Job: the minute hand of a wall clock that is read across a room. Black, 1,500 a year, for dry rooms.

The shaft is 4 mm in diameter with two flats 3 mm apart, standing 4.6 mm above a shoulder of 4.7 mm diameter. A knurled nut, M4 x 0.5 and 7 mm across, clamps the hand on that shoulder. The hand must point true to well under half a minute.

Behind it, the hour hand comes to within 2.4 mm of the shoulder's plane; keep that gap. The numerals lie between radius 137.5 and 213, where the outer rim begins, and the tip should reach nearly to the rim.

The movement can drive 7 N mm at this shaft. Keep the hand's weight moment below half of that, so that a tired cell still lifts it.

Reaching nearly to the rim means 207 mm from the pivot, and at that length weight settles the material. In 0.6 mm aluminium 5052-H32 the moment is about 2.1 N mm, under the 3.5 allowed; steel of the same shape would need about 6. A tail 61 mm long with a round end takes off a little of the moment and makes the hand easy to recognise.

Such thin sheet would be floppy if flat, so a ridge 1.5 mm high is pressed along the blade to its tip. It rises forwards, away from the hour hand, so no part of the hand lies behind the shoulder's plane.

The outline is laser cut. The keyed slot is punched instead, because its fit sets the pointing: 4.08 mm across the round and 3.08 across the flats. Paint takes up about half of the 0.08 mm play, which leaves roughly 1 degree each way, or 0.15 minute.

The model, in FreeCAD:

```python
"""Minute hand."""

import FreeCAD as App
import Part
from FreeCAD import Vector

SHAFT_D = 4
SHAFT_FLATS = 3
HAND_T, KEY_PLAY = 0.6, 0.08  # the minute hand's slot is punched, and the paint takes up half its play
HUB_R = 10.5
TIP_R = 1.25
MINUTE_L = 207
MINUTE_BLADE = [(9, 3), (85, 5.25), (170, 2.5)]
TAIL_L, TAIL_W, TAIL_R = 61, 6.5, 9
CREASE_W, CREASE_H, CREASE_CREST = 11, 1.5, 0.5  # a ridge stiffens the blade


def keyed(play):
    """The section of the minute shaft: round, with two flats."""
    width = SHAFT_FLATS + play
    flats = Part.makeBox(4 * SHAFT_D, width, 2 * HAND_T, Vector(-2 * SHAFT_D, -width / 2, -HAND_T))
    shaft = Part.makeCylinder((SHAFT_D + play) / 2, 2 * HAND_T, Vector(0, 0, -HAND_T))
    return shaft.common(flats)


def crease(end, lift):
    """One face of a hand's sheet, with all that lies behind it: flat, but for a ridge from the hub to end."""
    section = Part.makePolygon([
        Vector(HUB_R, -CREASE_W / 2, lift),
        Vector(HUB_R, CREASE_W / 2, lift),
        Vector(HUB_R, CREASE_CREST / 2, lift + CREASE_H),
        Vector(HUB_R, -CREASE_CREST / 2, lift + CREASE_H),
        Vector(HUB_R, -CREASE_W / 2, lift),
    ])
    # the ridge runs out past the tip
    ridge = Part.Face(section).extrude(Vector(end - HUB_R + CREASE_W / 2, 0, 0))
    start = Vector(HUB_R, 0, lift)
    ridge_end = Part.makeCone(
        CREASE_W / 2, CREASE_CREST / 2, CREASE_H, start, Vector(0, 0, 1), 180
    ).rotated(start, Vector(0, 0, 1), 90)
    sheet = Part.makeBox(
        3 * MINUTE_L, 4 * HUB_R, HUB_R, Vector(-1.5 * MINUTE_L, -2 * HUB_R, lift - HUB_R)
    )
    return sheet.multiFuse([ridge, ridge_end]).removeSplitter()


def creased(outline, end):
    return outline.common(crease(end, HAND_T)).cut(crease(end, 0))


def minute_outline():
    root, middle, neck = [Vector(x, y, 0) for x, y in MINUTE_BLADE]
    root_2, middle_2, neck_2 = [Vector(x, -y, 0) for x, y in MINUTE_BLADE]
    tip = Vector(MINUTE_L - TIP_R, TIP_R, 0)
    tip_2 = Vector(MINUTE_L - TIP_R, -TIP_R, 0)
    centre = Vector(0, 0, 0)
    edges = [
        Part.LineSegment(centre, root),
        Part.Arc(root, middle, neck),
        Part.LineSegment(neck, tip),
        Part.Arc(tip, Vector(MINUTE_L, 0, 0), tip_2),
        Part.LineSegment(tip_2, neck_2),
        Part.Arc(neck_2, middle_2, root_2),
        Part.LineSegment(root_2, centre),
    ]
    wire = Part.Wire([edge.toShape() for edge in edges])
    blade = Part.Face(wire).extrude(Vector(0, 0, 2 * CREASE_H))
    hub = Part.makeCylinder(HUB_R, 2 * CREASE_H)
    tail = Part.makeBox(
        TAIL_L - TAIL_R, TAIL_W, 2 * CREASE_H, Vector(TAIL_R - TAIL_L, -TAIL_W / 2, 0)
    )
    tail_end = Part.makeCylinder(TAIL_R, 2 * CREASE_H, Vector(TAIL_R - TAIL_L, 0, 0))
    return blade.multiFuse([hub, tail, tail_end]).removeSplitter()


result = creased(minute_outline(), MINUTE_L).cut(keyed(KEY_PLAY)).removeSplitter()
Part.show(result)
```
